This is the left wall of a disinfection robot's lower housing. It joins the nose, the front wall and the rear panel, and helps to hold down a tall lamp tower. Datum: the floor in the robot's middle; x to the right, y rearwards, z up.

- Outer face at x = -180, from z = 96 to 338.
- Nose: wraps round the corner to y = -248, up to z = 196.
- A scanner looks out sideways between z = 196 and 245, from the front back to y = -25; keep this open.
- Front wall above that: outer face at y = -270.
- Rear panel: 1.2 mm thick, outer face at y = 270, M4 screws at x = -170, z = 117, 217 and 317. It comes off for service.
- Upper housing: M5 screws from above at x = -169.6, y = -142, 20 and 200. A push on the tower pulls up about 195 N on the three together. The wall is also earthed here, through bare metal round each screw.
- Foot: a steel rail, 290 mm long and centred on y = 0, is spot welded to the wall's inner face from z = 101 to 121. It is screwed to the base plate and holds the wall down.
- UV-C light and daily wiping. 300 a year.

A plain wall with threads along two edges suits sheet steel: 1.2 mm DC01, laser cut, bent and powder coated. UV-C may dull the coat, but it doesn't weaken the steel.

The sheet is too thin to tap, so the top and rear edges turn inwards as 22 mm flanges. The top one takes three M5 clinch nuts, each loaded with about 65 N, and the rear one three M4. The top flange's upper face is masked round the M5 holes before coating, so that the wall is earthed through them. The rear flange's face lies at y = 268.8, so the 1.2 mm panel ends flush at 270.

The scanner's opening cuts 245 mm into the wall from the front. What remains above it is a strip 93 mm high, stiffened by the top flange, which carries the foremost M5 nut.

Below the opening the wall begins at y = -248, where it butts against the nose. That seam is welded and dressed before coating, so nothing is left there to catch dirt.

The model, in build123d:

```python
"""Left side. z = 0 is its lower edge, 96 above the floor; x and y are the robot's."""

import math
from build123d import *

WIDTH, LENGTH = 360, 540
SKIN = 1.2  # sheet thickness
SKIRT_Z = 96
NOSE_Z = 196
SLOT_Z = 245
SHELL_Z = 338
NOSE_LEG = 22
SLOT_BACK = -25
FLANGE = 22  # width of the inward flanges
SIDE, END = WIDTH / 2, LENGTH / 2
TOWER_Y = 20
PLUG_Y = (-142, TOWER_Y, 200)
WELL_X = 169.6
TIER_SCREWS = [(s * WELL_X, y) for s in (-1, 1) for y in PLUG_Y]
REAR_SCREWS = [(x, z) for x in (-170, 170) for z in (117, 217, 317)]
CLINCH = {3: (4.2, 6.3, 1.5), 4: (5.4, 7.9, 2), 5: (6.4, 8.7, 2), 6: (8.7, 11, 4)}  # hole, body, height


def bent(points, t, r=None):
    """The section of a bent sheet: one face follows the points, the metal lies to their left, and every bend has the inside radius r."""
    points, r = [Vector(*p) for p in points], r or t
    ways = [(b - a).normalized() for a, b in zip(points, points[1:])]
    left = [Vector(-w.Y, w.X) for w in ways]
    edges = [Edge.make_line(points[i], points[i] + left[i] * t) for i in (0, -1)]
    for off in (0, t):
        last = points[0] + left[0] * off
        for k, corner in enumerate(points[1:-1]):
            turn = math.atan2(ways[k].cross(ways[k + 1]).Z, ways[k].dot(ways[k + 1]))
            back = (r + t if turn > 0 else r) * math.tan(abs(turn) / 2)
            start, end = corner - ways[k] * back + left[k] * off, corner + ways[k + 1] * back + left[k + 1] * off
            edges += [Edge.make_line(last, start), Edge.make_tangent_arc(start, ways[k], end)]
            last = end
        edges.append(Edge.make_line(last, points[-1] + left[-1] * off))
    return Face(Wire.combine(edges)[0])


high, nose = SHELL_Z - SKIRT_Z, NOSE_Z - SKIRT_Z
with BuildPart() as part:
    with BuildSketch(Plane.YZ.offset(-SIDE)):
        top, roof = high - 3 * SKIN, SLOT_Z - SKIRT_Z
        Polygon((NOSE_LEG - END, 0), (END - 10, 0), (END - 10, top), (-END, top), (-END, roof), (SLOT_BACK, roof), (SLOT_BACK, nose), (NOSE_LEG - END, nose), align=None)
    extrude(amount=SKIN)
    extrude(Plane.XZ.offset(END - SKIN) * bent([(FLANGE - SIDE, high), (-SIDE, high), (-SIDE, high - 10)], SKIN), LENGTH - 5 * SKIN, dir=(0, 1, 0))
    extrude(bent([(FLANGE - SIDE, END - SKIN), (-SIDE, END - SKIN), (-SIDE, END - 20)], SKIN), top, dir=(0, 0, 1))  # takes the rear panel
    with Locations(Plane.XZ.offset(-END)), Locations([(x, z - SKIRT_Z) for x, z in REAR_SCREWS if x < 0]):
        Hole(CLINCH[4][0] / 2, 3 * SKIN)
    with Locations([p for p in TIER_SCREWS if p[0] < 0]):
        Hole(CLINCH[5][0] / 2)

result = part.part
```
